Each vacuum reserve on a glass lifter is a short length of rectangular steel tube, 160 x 80 mm outside, with a 3 mm wall and 6 mm outer corners. We need the closure for the end that carries the hose connections.

Two threaded bosses are welded to it. Each has an 18 mm spigot, 3 mm long, below a 22 mm shoulder. Measured from the middle of the tube's section, they sit on its long centreline at 12 and 50 mm toward the same short side.

The reserve must stay airtight with up to 1 bar of outside pressure on it. The fittings on the bosses stand well clear of the tank and will be knocked on site. Two reserves per lifter make 400 closures a year.

Airtight and cheap points to a flat plate, welded all round. It is laser cut from 5 mm S235, the same weldable steel grade as is usual for such tube, and painted with the finished reserve.

The plate is 157 x 77 mm with 4.5 mm corners, 1.5 mm short of the tube's outside all round. It rests on the inner half of the 3 mm wall, and the outer half forms a corner for the weld, which needs no bevel.

Full vacuum presses 0.1 MPa on the 74 mm free width: 0.61 x 0.1 x 74² / 5² = 13 MPa before the holes. That leaves ample strength for knocks on the fittings.

The two holes are 18.3 mm, so the bosses' spigots drop in and locate themselves, and the 22 mm shoulders cover the gap.

The model, in build123d:

```python
"""Tank head."""

from build123d import *

WELD_GAP = 0.3
TANK_W = 160
TANK_H = 80
TANK_WALL = 3
TANK_CORNER = 6
TANK_END_T = 5
TANK_AT = 278
TANK_PORTS = (328, 290)
PORT_SPIGOT_D = 18


def holes(d, *spots):
    """Round holes in the sketch."""
    with Locations(*spots):
        Circle(d / 2, mode=Mode.SUBTRACT)


def tank_end_outline():
    """It stands back from the shell's outside, to leave a corner for the weld."""
    RectangleRounded(TANK_W - TANK_WALL, TANK_H - TANK_WALL, TANK_CORNER - TANK_WALL / 2)


with BuildPart() as head:
    with BuildSketch():
        tank_end_outline()
        holes(PORT_SPIGOT_D + WELD_GAP, *[(x - TANK_AT, 0) for x in TANK_PORTS])
    extrude(amount=TANK_END_T)

result = head.part
```
